Vapour for the second-highest nozzle of an oil diffusion pump rises in a 500 mm tube round a separate 152.4 mm chimney, and this hood must close the space between the two and turn the vapour down through a 4 mm ring outside the larger tube. With the larger tube's rim as datum, the hood rests on three spacers 10 mm high that reach from 232 to 253.6 mm in radius and are rounded to 5 mm at their upper outer corners, is joined to the chimney, from which it carries 16 kg, and stays under a drip shield that slopes down at 45 degrees from a radius of 94 mm at a height of 183 mm. It works at about 230 °C in oil vapour, comes out with the chimney for washing, and is made 100 times a year.

The hood keeps two vapour supplies apart, so it has to be closed from chimney to nozzle. I spin it in one piece from 1.5 mm stainless 304, in two stages, which leaves the weld at the chimney as its only seam. The centre hole is 152.8 mm, about 0.2 mm a side over the chimney, and a flat ring 18 mm wide surrounds it.

From that ring a 45 degree cone runs down to the shoulder. It lies parallel to the drip shield with 23 mm between them, and it is stiffer than a flat lid under the chimney's 16 kg.

The flat shoulder sits on the spacers. The collar outside them has an inside radius of 254 mm, which gives the 4 mm throat round the 500 mm tube. Below it the skirt flares at 30 degrees over 50 mm, so the vapour expands to nearly nine times the throat's area as it heads down and outward.

The model, in OpenSCAD:

```openscad
// Second jet, drawn upside down: z = 0 is the underside of the flat ring round the chimney,
// 147.8 mm above the larger tube's rim, and z runs downward from there.

$fn = 360;

FIT_UP = 0.18;
JET_T = 1.5;
SPIN_R = 4;
JETS = [[76.2, 1790], [250, 1440], [315, 1080], [370, 700]];
THROAT = 4;
SHOULDER = 18;
COLLAR = 18;
SKIRT = 50;
FLARE = 30;
CHIMNEY_R = JETS[0][0];
ARC_STEPS = 12;

function heading(a, b) = atan2(b[1] - a[1], b[0] - a[0]);

// Unit normal to the right of a heading.
function right(h) = [sin(h), -cos(h)];

// Arc of radius r round the corner p, moved d to the right of the path.
function bend(p, h0, h1, r, d) =
    let (s = sign(h1 - h0),
         c = p - s * r / cos((h1 - h0) / 2) * right((h0 + h1) / 2))
    [for (i = [0:ARC_STEPS]) c + (d + s * r) * right(h0 + (h1 - h0) * i / ARC_STEPS)];

// The path with its corners rounded to r, moved d to the right.
function rounded(path, r, d = 0) =
    let (n = len(path))
    concat(
        [path[0] + d * right(heading(path[0], path[1]))],
        [for (i = [1:n - 2])
            each bend(path[i], heading(path[i - 1], path[i]), heading(path[i], path[i + 1]), r, d)],
        [path[n - 1] + d * right(heading(path[n - 2], path[n - 1]))]
    );

module spun(profile, hole, thickness = JET_T) {
    path = concat([[hole / 2, 0]], profile);
    inner = rounded(path, SPIN_R);
    outer = rounded(path, SPIN_R, thickness);
    rotate_extrude()
        polygon(concat(inner, [for (i = [len(outer) - 1:-1:0]) outer[i]]));
}

// The shoulder, collar and flared skirt that turn the vapour down round a tube of radius r.
function nozzle(r, z, throat = THROAT) = [
    [r + throat, z],
    [r + throat, z + COLLAR],
    [r + throat + SKIRT * tan(FLARE), z + COLLAR + SKIRT]
];

HOOD_RISE = JETS[1][0] - CHIMNEY_R - 2 * SHOULDER;
SECOND_JET = concat(
    [[CHIMNEY_R + SHOULDER, 0], [JETS[1][0] - SHOULDER, HOOD_RISE]],
    nozzle(JETS[1][0], HOOD_RISE)
);

spun(SECOND_JET, 2 * (CHIMNEY_R + FIT_UP));
```
